Two buttons go on the curved back of a robot's head: an emergency stop, and below it a button that frees the brakes. From the middle of the neck's top, the stop's seat is 162 mm back and 229 up, facing backward and 65 degrees above the level; the other's seat is 174 back and 123 up, facing straight back. The stop fits a 22.3 mm hole with a 3.2 mm notch, in a panel of 6 mm at most, and its contacts, up to 43 mm over their corners, reach 47 mm behind the seat. The other has an M16 thread and a nut of 18 mm across flats, and reaches 33 mm in. The head is 3 mm ABS, open to the inside by a 46 mm hole in line with the stop and an 18 mm one in line with the other, and its surface comes as a file. A blow of 200 N may hit the stop. Ten a year.

Two seats at different angles on a curved shell suit sintered nylon, made as one housing and cut to the head's surface. It is painted yellow, the usual ground for a red stop button.

The upper part is a rounded oblong, 74 by 56 mm, along the stop's axis. A 46 mm well lets the contact block pass, and leaves 5 mm of wall at the sides and 14 mm at the ends, where two tapping screws from inside the head find their pilot holes. The screws also press the adhesive thin.

The stop's panel is 4 mm thick, within the button's limit. A 200 N blow shears it by about 0.5 MPa round the 29.5 mm collar. It also bends the panel over the well, which counts for more: about 12 MPa at the edge of the hole if the walls merely prop it, against some 45 MPa that sintered nylon bears. The walls carry the blow straight into the head. The brake button sits in a boss 36 mm wide that runs up into the housing, with a 3 mm panel and a 28 mm well for turning its nut. The nut is 18 mm across flats, and a socket for it some 25 mm outside: once the pod is bonded on, an 18 mm hole in the head would shut the nut in, and a failed button couldn't be changed. The head's designer is therefore asked to open that hole to 28 mm, in line with the well. A long socket then reaches the nut from inside the head, and the bond loses nothing, as the well is just as wide.

The model, in build123d:

```python
"""Stop pod. Carries the rear stop button and the brakes' release button on the back of the head.

The part's origin is the stop's seat, with z out of it. POD_AT, RELEASE_AT and FACE_CENTRE are places in the robot:
y runs back, z up from the ground, and the middle of the neck's top is at (0, 0, 692)."""

import functools
import math
from build123d import *

WALL = 3  # formed shells
GLUE = 0.2  # bond line
LARGE_PILOT = (1.4, 14)  # radius, and depth from the head's inside, for 3.5 tapping screws
STOP_HOLE = 22.3  # IEC 60947-5-1
STOP_NOTCH = (3.2, 24.1)  # keeps the button from turning: its width, and across hole and notch
FACE_CENTRE = (0, -42, 856)
FACE_TILT = 25
FACE = Plane(FACE_CENTRE, x_dir=(1, 0, 0), z_dir=(0, -math.cos(math.radians(FACE_TILT)), math.sin(math.radians(FACE_TILT))))
HEAD = [(0, 159, 150, 143, 2.9, 2.9), (1, 163, 154, 147, 2.9, 2.9), (4, 168, 158, 151, 2.9, 2.9), (9, 171, 160, 154, 2.9, 2.9), (14, 172.6, 161, 155.6, 2.9, 2.86),
        (20, 174, 161.7, 157, 2.9, 2.8), (28, 175.2, 162.4, 158.6, 2.9, 2.75), (36, 176, 163, 160, 2.9, 2.7), (48, 177.2, 163.9, 161.8, 2.9, 2.66)]
BOWL = [(14, 178, 165, 162, 2.9, 2.7), (36, 176, 163, 160, 2.9, 2.7), (58, 174, 160, 158, 2.9, 2.55), (82, 172, 156, 155, 2.8, 2.35), (106, 168, 148, 150, 2.7, 2.2),
        (130, 158, 135, 141, 2.6, 2.1), (154, 141, 116, 128, 2.5, 2.1), (175, 118, 93, 110, 2.4, 2.1), (191, 90, 67, 87, 2.3, 2.1), (202, 60, 41, 62, 2.2, 2.1),
        (207, 36, 20, 43, 2.1, 2), (209, 16, 4, 26, 2, 2)]
HEAD_WIDEST = -20  # below the middle of the face
POD_AT = (0, 162, 921)  # the rear stop button, where a standing person strikes it from above
POD_AIM = 65  # above the level: a blow of 200 N gives 19 N m about the front wheel, against 55 of the robot's weight
POD = (74, 56, 4)  # wide, deep, top
POD_L = 100
POD_WAY = 46
POD_SCREWS = (-28, 28)
RELEASE_AT = (0, 174, 815)  # the button that lifts the brakes, low on the pod
RELEASE_BOSS = (36, 66, 3)  # across, up to the pod, top
RELEASE_WAYS = (16.2, 28, 28)  # in that top, round the nut, in the head: a socket passes to the nut
BUTTON_BODY = (18, 2, 16, 15, 33)  # head and its height, M16 x 1 barrel and its length, depth over the tabs
DOWN = (Align.CENTER, Align.CENTER, Align.MAX)


def stop_hole():
    with BuildSketch() as hole:
        Circle(STOP_HOLE / 2)
        Rectangle(STOP_NOTCH[0], STOP_NOTCH[1] - STOP_HOLE / 2, align=(Align.CENTER, Align.MIN))
    return hole.sketch


IN_HEAD = FACE.location.inverse()
POD_TOP = Pos(POD_AT) * Rot(POD_AIM - 90, 0, 0)
RELEASE = Pos(RELEASE_AT) * Rot(-90, 0, 0)


def hull(rings, inset=0, closed=True):
    """A loft through rings of points, sunk by inset square to its surface. Open rings are closed by a chord."""
    wires, last = [], len(rings) - 1
    for k, ring in enumerate(rings):
        points, count, rise = [], len(ring), 0
        before, after = rings[max(k - 1, 0)], rings[min(k + 1, last)]
        for i, point in enumerate(ring):
            along = ring[(i + 1) % count] - ring[i - 1] if closed else ring[min(i + 1, count - 1)] - ring[max(i - 1, 0)]
            back, ahead = point - before[i], after[i] - point
            up = back * (ahead.length / back.length) + ahead * (back.length / ahead.length) if 0 < k < last else back + ahead
            normal = along.cross(up).normalized()
            points.append(point - normal * inset)
            rise += normal.Z / count
        if k in (0, last):  # the ends stay flat
            points = [Vector(p.X, p.Y, ring[0].Z - inset * round(rise)) for p in points]
        curve = Edge.make_spline(points, periodic=closed, parameters=list(range(count + closed)))
        wires.append(Wire([curve] if closed else [curve, Edge.make_line(points[-1], points[0])]))
    return Solid.make_loft(wires)


def oval(z, half, top, bottom, above=2, below=2, widest=0, count=48):
    """A ring at height z. Fullness 2 is an ellipse, 3 a rounded square."""
    ring = []
    for k in range(count):
        c, s = math.cos(2 * math.pi * (k / count - 0.25)), math.sin(2 * math.pi * (k / count - 0.25))
        power, high = (above, top - widest) if s > 0 else (below, bottom + widest)
        r = (abs(c) ** power + abs(s) ** power) ** (-1 / power)
        ring.append(Vector(half * r * c, widest + high * r * s, z))
    return ring


def between(rows, steps):
    """The rows with further ones on a smooth curve between them. steps(row) is the number of parts for the gap after that row."""
    out = []
    for k, (a, b) in enumerate(zip(rows, rows[1:])):
        before, after, parts = rows[max(k - 1, 0)], rows[min(k + 2, len(rows) - 1)], steps(a)
        rate = lambda p, q, i: (q[i] - p[i]) / (q[0] - p[0]) * (b[0] - a[0])
        for t in (i / parts for i in range(parts)):
            out.append([(1 + 2 * t) * (1 - t) ** 2 * a[i] + t * (1 - t) ** 2 * rate(before, b, i) + t * t * (3 - 2 * t) * b[i] + t * t * (t - 1) * rate(a, after, i) for i in range(len(a))])
    return out + [rows[-1]]


def head_ring(depth, half, top, bottom, *fullness):
    return oval(-depth, half, top, bottom, *fullness, max(HEAD_WIDEST, (top - bottom) / 2 - bottom / 8))


@functools.cache
def head_form(part, inset=0):
    return hull([head_ring(*row) for row in between({"face": HEAD, "bowl": BOWL}[part], lambda row: 2 if row[0] > 1 else 1)[::-1]], inset)


def on_wall(room, start, way):
    """Where a ray meets a shell's inside: a screw's place, with z pointing into the room."""
    point, normal = max(room.find_intersection_points(Axis(start, way)), key=lambda hit: hit[0].dot(Vector(way)))
    inward = normal * -math.copysign(1, normal.dot(Vector(way)))
    return Location(Plane(point + inward * 0.05, z_dir=inward))


@functools.cache
def pod_screw_places():
    """In the head."""
    return [on_wall(head_form("bowl", WALL), (IN_HEAD * POD_TOP * Pos(x, 0)).position, (IN_HEAD * POD_TOP).z_axis.direction) for x in POD_SCREWS]


head, release = (IN_HEAD * POD_TOP).inverse(), POD_TOP.inverse() * RELEASE
across, rise, top = RELEASE_BOSS
with BuildPart() as pod:
    with BuildSketch():
        SlotOverall(*POD[:2])
    extrude(amount=-POD_L)
    fillet(pod.edges().group_by(Axis.Z)[-1], POD[2] / 2)
    with BuildSketch(Plane(release)):
        SlotCenterPoint((0, -rise / 2), (0, 0), across)
    extrude(amount=-BUTTON_BODY[4])
    add(head * head_form("bowl", -GLUE / 2), mode=Mode.SUBTRACT)  # its screws press the bond line thin
    with Locations((0, 0, -POD[2])):
        Cylinder(POD_WAY / 2, POD_L, align=DOWN, mode=Mode.SUBTRACT)
    extrude(stop_hole(), amount=-POD[2], mode=Mode.SUBTRACT)
    with Locations(release * Pos(0, 0, -top)):
        Hole(RELEASE_WAYS[0] / 2, top)
        Cylinder(RELEASE_WAYS[1] / 2, BUTTON_BODY[4], align=DOWN, mode=Mode.SUBTRACT)
    with Locations(*[head * place for place in pod_screw_places()]):
        Hole(*LARGE_PILOT)

result = pod.part
```
